- Needed: 80,000 a year, for a battery hold-down in a boat's wet, salty locker.
- Function: stand upright in a plastic base and take the pull of a hand knob, 250 N, without turning at 1 Nm.
- Heights are measured from the deck, along the part's axis.
- Base: a face at 12.4 mm, looking down, takes the pull. Above it is an 8.4 mm hole; below it a hexagonal pocket, 12.9 mm across flats, with crush ribs 12.3 mm apart at the top.
- Lock nut: 5/16-18 UNC, 8.7 mm high, fits that pocket and must stay at least 1 mm off the deck.
- Knob: its 5/16-18 thread is 12 mm long, and its lower end works anywhere from 197.5 to 227.5 mm.
- A loose frame with 9 mm holes is lowered over the top by hand.

Salt water calls for 316 stainless. At 80,000 a year the part is headed from 6.9 mm wire; turning it from 12.7 mm bar would waste 70% of the metal along the shank.

A collar, 12.7 x 2.5 mm, bears on the base's face. Its height is what remains of 12.4 mm after the 8.7 mm nut and 1.2 mm of clearance to the deck. It takes 8.5 mm of wire, 1.2 diameters, which upsets easily.

The nut is tightened against the collar with 6 Nm, six times the hand's torque. At a friction of 0.2 that pulls with at most about 2,900 N, or 100 MPa in the 6.1 mm relief, below the yield of 316.

Wire at about the pitch diameter lets both threads be rolled up to 7.94 mm, which still passes the 8.4 mm hole. The rod is 241 mm long and ends at 242. Its top 58 mm are threaded, down to 184, below the knob's lowest place. Chamfers of 0.8 mm help knob and frame to start.

The part in OpenSCAD (millimetres):

```openscad
// Rod. A collar stud: the lock nut is tightened against the collar with 6 N m, six times what a hand puts on the knob.
// It is drawn upright from its lower end, z = 0, which stands ROD_Z above the deck; NUT_SEAT is measured from the deck.

$fn = 96;

THREAD_D = 7.94;
SHANK_D = 6.9;
ROD_Z = 1;
ROD_POINT = 0.8;
ROD_L = 241;
TOP_THREAD = 58;
COLLAR_D = 12.7;
COLLAR_H = 2.5;
COLLAR_EDGE = 0.3;
RELIEF_D = 6.1;
RELIEF_L = 1.5;
NUT_SEAT = 9.9;
COLLAR_Z = NUT_SEAT - ROD_Z;
FOOT_THREAD = COLLAR_Z - RELIEF_L;

crest = THREAD_D / 2;
shank = SHANK_D / 2;

// Quarter arc of the collar's edge radius about c, from angle a to angle b
function edge_arc(c, a, b, steps = $fn / 4) =
    [for (i = [0 : steps])
        let (t = a + (b - a) * i / steps)
        c + COLLAR_EDGE * [cos(t), sin(t)]];

module rod() {
    collar_top = COLLAR_Z + COLLAR_H;
    rim = COLLAR_D / 2 - COLLAR_EDGE;

    rotate_extrude()
        polygon(concat(
            // foot thread and its relief
            [
                [0, 0],
                [crest - ROD_POINT, 0],
                [crest, ROD_POINT],
                [crest, FOOT_THREAD],
                [RELIEF_D / 2, FOOT_THREAD],
                [RELIEF_D / 2, COLLAR_Z]
            ],
            // collar, with a fillet up to the shank
            edge_arc([rim, COLLAR_Z + COLLAR_EDGE], -90, 0),
            edge_arc([rim, collar_top - COLLAR_EDGE], 0, 90),
            edge_arc([shank + COLLAR_EDGE, collar_top + COLLAR_EDGE], 270, 180),
            // shank and top thread
            [
                [shank, ROD_L - TOP_THREAD],
                [crest, ROD_L - TOP_THREAD],
                [crest, ROD_L - ROD_POINT],
                [crest - ROD_POINT, ROD_L],
                [0, ROD_L]
            ]
        ));
}

rod();
```
